Speed matters more than strength here: this is the first wheel after the motor of a servo, turning at up to 3,750 rpm in grease.

The motor's pinion has 10 teeth of module 0.3, 20° and shift +0.4, thinned by 0.01 mm. Its axis is 8.7 mm away, and that may come out 0.07 mm short, because both seats are moulded. The ratio is 4.8:1.

The wheel turns with a steel pinion. Take that pinion's shoulder as zero: a stub hangs 1.1 mm below it, with 11 teeth of module 0.3 and shift +0.4, turned down to 3.5 mm, with 2.79 mm roots. The floor is 1.3 mm below the shoulder, and another wheel runs 0.45 mm above it. The well round the wheel is 15.16 mm across.

At stall the teeth take 6.3 N, and 0.046 N·m goes into the pinion. 100,000 a year, at the lowest cost you can reach.

At 6.3 N the teeth are hardly loaded: each is 0.51 mm thick at the root and the load at its tip has a lever of 0.64 mm, so on a 1 mm face the root stress is 6 × 6.3 × 0.64 / (1 × 0.51²) = 93 MPa. Brass is ample and needs no hardening. A wheel this thin is a flat disc, so it is blanked from C260 strip, then broached and hobbed. That is the cheap route at this volume.

It has 48 teeth with a shift of -0.4, to suit the pinion at 8.7 mm, and is 14.76 mm across.

The fear is a tight mesh. I thin the teeth by 0.05 mm, which makes 0.06 mm of backlash with the pinion. The centres can then close by 0.06 / (2 × tan 20°) = 0.08 mm before the flanks bind. The wheel's tips touch the pinion's roots a little sooner, at 8.7 - 14.76 / 2 - 2.49 / 2 = 0.075 mm, which still covers the 0.07 mm.

The bore copies the stub's 11 teeth, 3.47 mm over the grooves. The teeth turn the pinion, and the 0.03 mm press keeps the wheel central. A countersink on the upper face leads the stub in.

The part in CadQuery (millimetres):

```python
"""First wheel. Its lower face is at z = 0; its upper face, at z = 1, meets the pinion's shoulder."""

import math
import cadquery as cq

PRESSURE_ANGLE, BACKLASH, TIP_CUT = 20, 0.01, 0.15  # the pinions' tips are cut back by TIP_CUT modules, to leave a land
FAST_BACKLASH = 0.05  # the two fast wheels have thinner teeth, so that they run free wherever their moulded seats fall
WHEEL_1 = (0.3, 48, -0.4, FAST_BACKLASH)
PINION_1 = (0.3, 11, 0.4, BACKLASH)


def tip_d(gear):
    return gear[0] * (gear[1] + 2 + 2 * gear[2] - (2 * TIP_CUT if gear[2] > 0 else 0))


def root_d(gear):
    return gear[0] * (gear[1] - 2.5 + 2 * gear[2])


FACE_1 = 1
STUB_1 = 3.5
STUB_PRESS = 0.03
STUB_MOUTH = 0.1


def flank(gear, steps=4):
    """One involute flank from its foot to the tip, as (radius, degrees from the tooth's middle)."""
    module, teeth, shift, backlash = gear
    a = math.radians(PRESSURE_ANGLE)
    base = module * teeth / 2 * math.cos(a)
    half = (math.pi / 2 + 2 * shift * math.tan(a) - backlash / module) / teeth + math.tan(a) - a
    foot, tip = (math.sqrt(max(d * d / 4 / base ** 2 - 1, 0)) for d in (root_d(gear), tip_d(gear)))
    rolls = [foot + (tip - foot) * k / steps for k in range(steps + 1)]
    return [(base * math.hypot(1, t), math.degrees(half - t + math.atan(t))) for t in rolls]


def polar(radius, degrees):
    return radius * math.cos(math.radians(degrees)), radius * math.sin(math.radians(degrees))


def gear_outline(gear):
    """Involute teeth, the first one on +x."""
    side, pitch, root = flank(gear), 360 / gear[1], root_d(gear) / 2
    wide, tip = side[0][1], side[-1][0]
    outline = cq.Workplane("XY").moveTo(*polar(root, -wide))
    for k in range(gear[1]):
        at = k * pitch
        rising = [polar(r, at - a) for r, a in side]
        falling = [polar(r, at + a) for r, a in reversed(side)]
        outline = (
            outline.lineTo(*rising[0])
            .spline(rising[1:], includeCurrent=True)
            .threePointArc(polar(tip, at), falling[0])
            .spline(falling[1:], includeCurrent=True)
            .lineTo(*polar(root, at + wide))
            .threePointArc(polar(root, at + pitch / 2), polar(root, at + pitch - wide))
        )
    return outline.close()


def star_bore(pinion, stub, face):
    """The splined bore of a wheel: its pinion's shortened teeth, tight on their tips."""
    return (
        gear_outline(pinion).extrude(face)
        .union(cq.Workplane("XY").circle(star_pilot(pinion) / 2).extrude(face))
        .intersect(cq.Workplane("XY").circle((stub - STUB_PRESS) / 2).extrude(face))
    )


def star_pilot(pinion):
    return math.ceil(root_d(pinion) * 10 + 0.5) / 10


def star_mouth(stub):
    """The countersink that leads a pinion's stub into its wheel, pointing down."""
    radius = (stub + STUB_MOUTH) / 2
    return cq.Workplane(obj=cq.Solid.makeCone(0, radius, radius, pnt=cq.Vector(0, 0, -radius)))


result = (
    gear_outline(WHEEL_1).extrude(FACE_1)
    .cut(star_bore(PINION_1, STUB_1, FACE_1))
    .cut(star_mouth(STUB_1).translate((0, 0, FACE_1)))
)
```
